On top of a vacuum gauge head, a cover has to carry the cable's socket and protect the wiring below it, through hand pulls on the plug and an 80 °C bake. Measured up from the head's 20 mm shoulder, a spigot 16.94 mm across and 5 mm high locates it, with a groove 2.5 mm wide and 16 mm across at its floor, centred 2.5 mm up; two electrical pins stand to 8 mm. The socket has an M10 × 0.75 thread, 5 mm long, under a 13 mm flange, and its solder tails reach 7.5 mm below that flange and must stay at least 1 mm above the pins. Two wire pairs, 1.4 mm thick, are soldered in the open and then have to stow inside in one turn. The cover must come off for repair; 2,000 a year.

Turned 304 gives the thread, the bore and a clean outside in one piece, and the bake doesn't trouble it. The outside is 20 mm, flush with the head's shoulder. A 17 mm bore slides on the spigot with 0.06 mm of play and leaves a 1.5 mm wall.

Height follows from the wiring. At 17.5 mm the socket's tails end 10 mm up, 2 mm above the pins. The top 5 mm is threaded for the full length of the socket's thread. Below it the bore stays open, so the wires can lie against the wall as the sleeve is lowered with a turn.

Two M2 holes, 2.5 mm up, face the spigot's groove. Set screws 2 mm long then end flush with the outside and reach the groove's floor. The holes are 90° apart, so both screws push the spigot towards the same side of the bore and take up the play.

The model, in CadQuery:

```python
"""Sleeve."""

import cadquery as cq

EDGE = 0.3
SLEEVE_D = 20
SLEEVE_H = 17.5
SLEEVE_EDGE = 0.5
SLEEVE_BORE = 17
SLEEVE_TOP = 5
GRUB_D = 2
GRUB_L = 2
GRUB_Z = 2.5
GRUB_ANGLES = (0, 90)
THREAD = 10

sleeve = (
    cq.Workplane("XY")
    .circle(SLEEVE_D / 2)
    .extrude(SLEEVE_H)
    .faces(">Z")
    .edges()
    .chamfer(SLEEVE_EDGE)
    .faces("<Z")
    .workplane()
    .hole(SLEEVE_BORE, SLEEVE_H - SLEEVE_TOP)
    .faces("<Z")
    .edges()
    .chamfer(EDGE)
    .faces("<Z")
    .workplane()
    .hole(THREAD)
)

grub = cq.Workplane("YZ", origin=(SLEEVE_D / 2, 0, GRUB_Z)).circle(GRUB_D / 2).extrude(-GRUB_L)
for angle in GRUB_ANGLES:
    sleeve = sleeve.cut(grub.rotate((0, 0, 0), (0, 0, 1), angle))

result = sleeve
```
